The left leg of a hand-held toy pterodactyl is a fixed, bent limb with a clawed foot, which children will tug, bend and drop the toy on. It is held at the hip, where two body shells meet on the plane y 0: measured from the tail tip, with x outward, y forward and z up, their outer face is flat at x 15.7, the wall is 1.5 mm thick, and the opening is an ellipse 15 mm high and 12 mm deep centred at z 25, with free room inside as far as x 11.5. The leg must not turn or pull out, and may have to carry the whole toy, 125 g, when it is set down; yearly need 500,000.

Claws that stick out and get dropped on should bend, not break or prick, so the leg is moulded in soft TPE. The static load is small: 0.125 × 9.81 = 1.2 N.

The hip does the holding. An oval plug, 14.8 × 11.8 mm, fills the opening with 0.1 mm of clearance and cannot turn in it. Behind the wall, a flange 2.3 mm thick laps the opening by 2.4 mm all round. The shells close over the plug from front and back, so no screw or glue is needed.

A solid thigh would be slow to cool, so a core reaches into it from the hip. Soft plastic round a hollow could fold and slip out, so a 2 mm web crosses the core and props the plug.

The toes end in claws that taper to 0.9 mm radius and are rounded at the tip to about 0.5 mm. The leg lies slanted in its tool, with three slides at the hip. One rear corner of the flange is cut flat for the gate, where the shells hide it.

The model, in build123d:

```python
"""Left leg. It is drawn with x outward and mirrored at the end, so the finished solid lies at negative x."""

import math
from functools import cache
from typing import NamedTuple
from build123d import *

WALL = 1.5
DRAFT = 1.2
GATE_FLAT = 0.6  # a corner that takes a gate is cut back by this
RELIEF = 0.4  # wrinkles rise by half of this; the finer grain of the hide is etched into the tool
WRINKLE_W, WRINKLE_SINK = 2.8, 0.15
HIP_X, HIP_Z = 15.7, 25
HIP_EYE, HIP_FLANGE, FLANGE_T = (7.5, 6), 2.4, 2.3  # half height and half depth of the leg's socket, lap and thickness of its flange


class Leg(NamedTuple):
    """One leg's sculpt, x outward. The thigh is rails with half its depth and its y; the rest are rows of x, y, z, radius."""
    side: int
    splay: float  # degrees by which the leg points forward
    thigh: tuple
    shin: tuple
    foot: tuple
    toes: tuple


FLANGE_X, PLUG_WEB = HIP_X - WALL - 0.25, 2  # a web across its core keeps the plug from folding
THIGH_FOLDS, THIGH_FOLDS_X = (0.22, 0.41, 0.6, 0.79), (17.5, 19.5, 21.5, 23.5, 25.5, 27.5)  # shares of the thigh's height
HIP_RAIL = (HIP_X + 0.1, 13.3, HIP_X + 0.1, 36.8)
LEFT_LEG = Leg(
    -1, 28, ((*HIP_RAIL, 9.8, 0), (23, 17.3, 22.5, 39.5, 8.8, 3.5), (29.5, 26, 28, 42.3, 6.8, 7.5), (34, 35, 31.5, 43.8, 4.6, 10.5)),
    ((35.3, 12.3, 41, 4.9), (35, 14.3, 35, 4.2), (33.2, 16.3, 28, 4.2), (31.4, 17.7, 21, 3.6), (30.5, 18, 16, 4.2)),
    ((31.5, 18.7, 16.7, 3), (36.5, 22, 18, 3.7), (41, 26, 20.5, 4.4), (45, 29.5, 24.5, 4.9)),
    (((43.5, 29, 24, 2.8), (42.5, 34, 29, 3.4), (43, 39, 34, 2.9), (44.3, 43, 37.8, 3.4), (45.8, 47, 39.8, 2.8), (47.5, 50, 40.6, 3), (49, 53.5, 41.3, 2.4), (50, 57, 40.3, 1.7), (50, 59.3, 38, 0.9)),
     ((45.5, 30.5, 26, 2.8), (49.5, 35, 31, 3.4), (52.3, 38, 33, 2.8), (55, 41, 33.8, 3.4), (57.5, 44.5, 33.2, 2.8), (59.3, 47, 32, 3), (60.7, 50, 30.8, 2.4), (61, 53, 29.2, 1.7), (60.3, 55.2, 27.7, 0.9)),
     ((46, 29, 23, 2.8), (51.5, 31.5, 24.3, 3.2), (55, 34, 24.8, 2.8), (58.7, 37, 24.6, 3.4), (61, 40, 23, 2.8), (62.2, 42.3, 21.5, 3), (63, 45, 19.7, 2.4), (62.6, 47.7, 18.2, 1.7), (61.6, 50, 17.3, 0.9)),
     ((38.5, 24, 18.3, 2.6), (39.3, 28.5, 14.8, 3), (39.8, 32, 12.6, 3.5), (41, 36, 11.8, 2.8), (42, 38.7, 11.4, 2.9), (43.3, 41.7, 11, 2.3), (44.2, 44.5, 11.5, 1.6), (44.8, 46.6, 12.6, 0.9))))
LEG_CORE = [(-8, 25, 5.7, 3.4), (2, 25, 5.5, 3.2), (7, 26.3, 4.4, 2.9), (10, 27.8, 2.9, 2.2)]  # from the plug along the splay, z, half height, half depth
X, Y, Z = Vector(1, 0, 0), Vector(0, 1, 0), Vector(0, 0, 1)
SIDES = (-1, 1)


def turned(angle, radius=1.0):
    return radius * math.cos(math.radians(angle)), radius * math.sin(math.radians(angle))


def between(rows, steps, k, t):
    """The row at t (0 to 1) from row k to the next, on curves that pass through the rows and never overshoot them."""
    def rate(i):
        i = min(max(i, 0), len(steps) - 1)
        return [(b - a) / steps[i] for a, b in zip(rows[i], rows[i + 1])]

    def slope(i):
        return [2 * p * q / (p + q) if p * q > 0 else 0 for p, q in zip(rate(i - 1), rate(i))]

    return tuple((1 + 2 * t) * (1 - t) ** 2 * a + t * t * (3 - 2 * t) * b + steps[k] * t * (1 - t) * ((1 - t) * p - t * q)
                 for a, b, p, q in zip(rows[k], rows[k + 1], slope(k), slope(k + 1)))


def flow(rows, pitch, placed):
    """More rows, about pitch apart as measured on the first columns."""
    steps = [math.dist(a[:placed], b[:placed]) for a, b in zip(rows, rows[1:])]
    counts = [max(round(step / pitch), 1) for step in steps]
    return [between(rows, steps, k, i / n) for k, n in enumerate(counts) for i in range(n)] + [tuple(rows[-1])]


def row_at(rows, x):
    steps = [b[0] - a[0] for a, b in zip(rows, rows[1:])]
    k = max([0, *(i for i in range(len(steps)) if rows[i][0] <= x)])
    return between(rows, steps, k, (x - rows[k][0]) / steps[k])


def oval(centre, a, b, b_other=None, full=2, full_other=None, count=16, flute=0):
    """A ring of points: half axes a and b (b_other on the far side of a). Fullness 2 is an ellipse, 4 nearly square."""
    points = []
    for k in range(count):
        c, s = turned(67.5 + 360 * k / count)
        n, side = (full, b) if s >= 0 or b_other is None else (full_other or full, -b_other)
        r = (abs(c) ** n + abs(s) ** n) ** (-1 / n)
        points.append(centre + a * r * c + side * r * s * (1 - flute * (k % 3 == 1)))
    return points


def middle(ring):
    return sum(ring, Vector()) / len(ring)


def graded(rings):
    """More rings wherever a step is much longer than the next: a loft through uneven steps bulges."""
    rows = [tuple(c for p in ring for c in p) for ring in rings]
    while True:
        steps = [math.dist(a, b) for a, b in zip(rows, rows[1:])]
        long = [k for k, step in enumerate(steps) if step > 2.2 * min(steps[max(k - 1, 0):k + 2])]
        if not long:
            return [[Vector(row[i:i + 3]) for i in range(0, len(row), 3)] for row in rows]
        rows = [new for k, row in enumerate(rows) for new in ([row, between(rows, steps, k, 0.5)] if k in long else [row])]


def heading(ring, k):
    return (ring[k + 1] - ring[k - 1]) * (2 / 3) - (ring[k + 2] - ring[k - 2]) / 12


def hoop(ring):
    """A closed curve through the ring. Its ends meet a hair off tangent, which keeps a loft from twisting in a bend."""
    hair = (ring[0] - middle(ring)) / 2000
    return Wire(Edge.make_spline([*ring, ring[0]], [heading(ring, 0) - hair, heading(ring, 0) + hair], parameters=list(range(len(ring) + 1)), scale=False))


def skin(rings, start=0, end=0, lift=None, curve=hoop):
    """A solid lofted through rings. start, end: depth of a dome that closes it. lift: y to add at each point."""
    def dome(ring, before, depth):
        centre, normal = middle(ring), (ring[0] - ring[len(ring) // 2]).cross(ring[len(ring) // 4] - ring[-len(ring) // 4]).normalized()
        way = normal if normal.dot(centre - middle(before)) > 0 else -normal
        wide, wider = (sum((p - middle(r)).length for p in r) for r in (ring, before))
        narrowing = min(max((wider / wide - 1) * depth / (centre - middle(before)).length, 0), 0.5)
        return [[centre + (p - centre) * c * (1 - narrowing * s) + way * depth * s for p in ring] for c, s in map(turned, (18, 34, 48, 60, 70, 78))] if depth else []

    def lifted(ring, flat):
        c = middle(ring)
        if flat:
            slope = Vector(lift(c + X * 0.5) - lift(c - X * 0.5), 0, lift(c + Z * 0.5) - lift(c - Z * 0.5))
        return [p + Y * (lift(c) + slope.dot(p - c) if flat else lift(p)) for p in ring]

    rings = graded([*dome(rings[0], rings[1], start)[::-1], *rings, *dome(rings[-1], rings[-2], end)])
    if lift:
        rings = [lifted(ring, k in (0, len(rings) - 1)) for k, ring in enumerate(rings)]
    return Solid.make_loft([curve(ring) for ring in rings])


def railed(rail, back, front, y=0, inset=0, **form):
    """The ring whose widest line runs between two points of the xz plane."""
    a, b = Vector(rail[0], y, rail[1]), Vector(rail[2], y, rail[3])
    half = (b - a) / 2
    return oval(a + half, half - half.normalized() * inset, Y * front, -Y * back, **form)


def tube(rows, pitch=2.8):
    """A round limb with ball ends: rows of x, y, z, radius."""
    rows, rings, aside = flow(rows, pitch, 3), [], Vector(-1, 1.3, 0.4)
    for k, row in enumerate(rows):
        way = (Vector(rows[min(k + 1, len(rows) - 1)][:3]) - Vector(rows[max(k - 1, 0)][:3])).normalized()
        aside = (aside - way * aside.dot(way)).normalized()
        rings.append(oval(Vector(row[:3]), aside * row[3], way.cross(aside) * row[3], count=12))
    return skin(rings, rows[0][3], rows[-1][3])


@cache
def crossings(body, x, z):
    """Where a line along y passes through the body's skin, with the normals there."""
    return body.find_intersection_points(Axis((x, 0, z), Y))


def under(body, way, depth):
    """Gives, for a place in x and z, the y that lies so deep under that side of the body."""
    return lambda p: way * (max(way * at.Y for at, _ in crossings(body, p.X, p.Z)) - depth)


def on_rail(rail, share):
    x0, z0, x1, z1, *_ = rail
    return x0 + (x1 - x0) * share, z0 + (z1 - z0) * share


def wrinkle(path, lift, depth, rise=RELIEF / 2, way=0):
    """A soft ridge that rises out of the skin and sinks back, on both sides or only that way. lift: the y that lies that depth under the skin."""
    path = [Vector(x, 0, z) for x, z in path]
    aside = Y.cross(path[-1] - path[0]).normalized() * WRINKLE_W / 2

    def section(p, crest):
        roof = [(q + Y * lift(q), Y * (depth + height)) for q, height in ((p + aside, -WRINKLE_SINK), (p, crest), (p - aside, -WRINKLE_SINK))]
        if way:
            return Wire.make_polygon([q + up * way for q, up in roof] + [roof[1][0] - Y * depth * way])
        return Wire.make_polygon([q + up for q, up in roof] + [q - up for q, up in roof[::-1]])

    return Solid.make_loft([section(p, rise if 0 < k < len(path) - 1 else -WRINKLE_SINK / 2) for k, p in enumerate(path)], ruled=True)


def skin_folds(body, way, paths, rise=RELIEF / 2):
    """Wrinkles on the back or the front of a body."""
    return [wrinkle(path, under(body, way, WALL / 3), WALL / 3, rise, way) for path in paths]


def pillar(x, z, y0, y1, draft=DRAFT / 2):
    """A rectangular rib with its tip at y0, growing by the draft toward y1."""
    (x0, x1), (z0, z1), grow = sorted(x), sorted(z), abs(y1 - y0) * math.tan(math.radians(draft))
    return Solid.make_loft([Wire.make_polygon([(x0 - g, y, z0 - g), (x1 + g, y, z0 - g), (x1 + g, y, z1 + g), (x0 - g, y, z1 + g)]) for y, g in ((y0, 0), (y1, grow))], ruled=True)


def hip_plug(x0, x1, grow):
    return Solid.extrude(Face(Wire.make_ellipse(HIP_EYE[0] + grow, HIP_EYE[1] + grow, Plane((x0, 0, HIP_Z), Z, X))), X * (x1 - x0))


def plug_plane(sculpt):
    """In the middle of the plug: x along the splay."""
    return Plane((HIP_X - WALL / 2, 0, HIP_Z), Vector(*turned(sculpt.splay)), Z)


def plug_web(sculpt):
    return plug_plane(sculpt) * (Rot(0, 0, -90) * pillar((-6, 6), (-PLUG_WEB / 2, PLUG_WEB / 2), -8, 14))


def leg_core(sculpt, grow=0):
    plug = plug_plane(sculpt)
    way = plug.x_dir
    return skin([oval(Vector(plug.origin.X, 0, z) + way * s, Z * (high + grow), Z.cross(way) * (deep + grow)) for s, z, high, deep in flow(LEG_CORE, 1.5, 1)], end=1.6 + grow)


def gate_flat(sculpt):
    """On the flange's rear corner, square to the thigh."""
    way = Vector(*turned(sculpt.splay))
    return Plane(Vector(FLANGE_X - FLANGE_T, -HIP_EYE[1] - HIP_FLANGE, HIP_Z) + way * GATE_FLAT, Z, way)


sculpt = LEFT_LEG

thigh = skin([railed(row, row[4], row[4], row[5]) for row in flow(sculpt.thigh, 4, 4)], end=3)
rails = [row_at(sculpt.thigh, x) for x in THIGH_FOLDS_X]
with BuildPart() as part:
    add(thigh)
    for way in SIDES:
        add(skin_folds(thigh, way, [[on_rail(rail, share) for rail in rails] for share in THIGH_FOLDS]))
    for rows in (sculpt.shin, sculpt.foot, *sculpt.toes):
        add(tube(rows))
    add([hip_plug(FLANGE_X, HIP_X + 1, -0.1), hip_plug(FLANGE_X - FLANGE_T, FLANGE_X, HIP_FLANGE)])
    add(leg_core(sculpt) - plug_web(sculpt), mode=Mode.SUBTRACT)
    split(bisect_by=gate_flat(sculpt))
    if sculpt.side < 0:
        mirror(about=Plane.YZ, mode=Mode.REPLACE)

result = part.part
```
